Near the top of a vibrating feeder bowl, steel sleeves 10 mm in diameter and 20 mm long arrive on a 30 mm wide track, some along the wall, some across it and some side by side; over the last 35° before the outlet, only those that lie along the wall, one behind the other, may go on. The bowl's wall is 218 mm in inside radius, and the track climbs 50 mm a turn, clockwise seen from above, and falls 6° toward the wall, which this part must continue without a step until it meets the outlet's level floor. It is shaken 100 times a second, rubbed by steel all day and kept free of rust, and 100 are made a year.

Gravity can do the sorting if the ledge has the right width. A sleeve along the wall has its centre 5 mm out. One lying across has it 10 mm out, and a second one alongside 15 mm. A ledge 8 mm wide keeps the first and drops the others. The 6° fall toward the wall shifts a sleeve's centre by only about 0.5 mm, so one lying across still overhangs.

The rail is 304 flat bar, 8 × 2 mm, rolled on edge to the track's helix. That strains its edges by only about 2%. Cut from flat sheet, it would still have to be pulled into the climb.

It runs 35°, about 130 mm along the wall, or six sleeve lengths, which gives a wrong part time to tip off. Its outer edge, tilted by the 6°, follows the wall with 0.02 mm to spare at the top and 0.23 mm at the bottom, for welding. Stainless steel withstands the rubbing without a coating that could wear off.

The model, in build123d:

```python
"""Selector rail."""

from math import pi
from build123d import *

BOWL_D = 440
BOWL_T = 2
BOWL_R = BOWL_D / 2 - BOWL_T
TRACK_PITCH = 50
SELECTOR_W, SELECTOR_TURN = 8, 35  # a part that lies across, or beside another, falls off it
TRACK_BANK = 6  # the track falls toward the wall, so that round parts keep to it
TRACK_R = BOWL_R - 0.1


def track_start(width):
    """The lower end of a length of track: x outward, y up, z along it."""
    radius = TRACK_R - width / 2
    return Plane((radius, 0, 0), (1, 0, 0), (0, -2 * pi * radius, TRACK_PITCH))


def wound_bar(width, turn, bank=0):
    """Flat bar wound on edge; it climbs clockwise."""
    with BuildLine(mode=Mode.PRIVATE) as path:
        Helix(TRACK_PITCH, TRACK_PITCH * turn / 360, TRACK_R - width / 2, lefthand=True)
    with BuildSketch(track_start(width), mode=Mode.PRIVATE) as bar:
        Rectangle(width, BOWL_T, rotation=-bank)
    sweep(bar.sketch, path.line, is_frenet=True)


with BuildPart() as rail:
    wound_bar(SELECTOR_W, SELECTOR_TURN, TRACK_BANK)

result = rail.part
```
